A 140° camera looks out of its housing through this pane. The opening is split between two shells: from 8 mm below their seam to 15 mm above it, 28 mm to each side at the seam, its sides leaning in by 3° upward, with 8 mm corners. The shell walls are about 2.4 mm thick, with their outer face at the seam as datum; the lens, 14 mm across and centred 3.5 mm above the seam, begins 5 mm behind it. By the walls' draft, their outside falls back by up to 0.3 mm, and their inside lies 2.4 to 2.8 mm behind the datum. The lower shell's floor is 9.6 mm below the seam. The pane must be sealed from inside against hose water and survive flung grit. Yearly number: 50,000.

Polycarbonate is clear and tough against grit, and moulding gives pane and flange in one shot. The pane fills the opening with 0.15 mm of gap all round. There it is 2.3 mm thick and sits 0.3 to 0.6 mm behind the outer face, so the shells' edges take the rub of larger things. Flung grit still reaches it, and bare polycarbonate scratches easily, so the front needs a UV-resistant hard coat.

Behind it, a plate 1.2 mm thick runs right across, so the camera looks through 3.5 mm in all. As a flange, it reaches 1.4 mm past the opening and clears the lower shell's floor by 0.2 mm. It lies just behind the inside of both shells, with 0.1 to 0.5 mm left for the sealant. In all it ends 4.1 mm behind the face, which leaves 0.9 mm to the lens.

From the lens's rim, a ray at 70° leaves the pane's front 7 + 4.4 × 2.75 = 19 mm from the middle. The opening is at least 27 mm there, so the frame's sides stay out of the picture.

The model, in FreeCAD:

```python
"""Pod window. Pane for the 140 degree camera; z runs into the pod, where a flange lies behind the shells, and y runs up. The shells' outer face is at z = 64, their seam at y = 236."""

import math
import FreeCAD as App
import Part
from FreeCAD import Vector

SHUT_OFF = math.tan(math.radians(3))  # lean of an edge beside which a mould's halves shut on each other
POD_SEAM = (236, 248)
WINDOW_HALF = 28
WINDOW_X = (64.6, 66.9, 68.1)
WINDOW_Z = (228, 251)
WINDOW_FLANGE = 1.4


def outline(corners, z=0, inset=0):
    """The rounded outline through corners (x, y, radius), counter-clockwise, drawn in by inset."""
    up = Vector(0, 0, 1)
    points, arcs = [Vector(x, y, z) for x, y, _ in corners], []
    for k, corner in enumerate(points):
        a = (corner - points[k - 1]).normalize()
        b = (points[(k + 1) % len(points)] - corner).normalize()
        inward = up.cross(a + b)
        centre = corner + inward * (corners[k][2] / (1 + a.dot(b)))
        radius = corners[k][2] - inset
        arcs.append([centre - side * radius for side in (up.cross(a), inward.normalize(), up.cross(b))])
    edges = []
    for k, (start, middle, end) in enumerate(arcs):
        edges.append(Part.Arc(start, middle, end).toShape())
        edges.append(Part.LineSegment(end, arcs[(k + 1) % len(arcs)][0]).toShape())
    return Part.Wire(edges)


def slab(corners, z0, z1, inset=0):
    return Part.Face(outline(corners, z0, inset)).extrude(Vector(0, 0, z1 - z0))


def window_outline():
    """Widest at the pod's seam."""
    low, high = ((WINDOW_HALF - SHUT_OFF * (z - POD_SEAM[0]), z) for z in WINDOW_Z)
    return [(side * y, z, POD_SEAM[0] - WINDOW_Z[0]) for side, (y, z) in ((-1, low), (1, low), (1, high), (-1, high))]


pane = slab(window_outline(), *WINDOW_X[:2], 0.15)
flange = slab(window_outline(), *WINDOW_X[1:], -WINDOW_FLANGE)

result = pane.fuse(flange).removeSplitter()
Part.show(result)
```
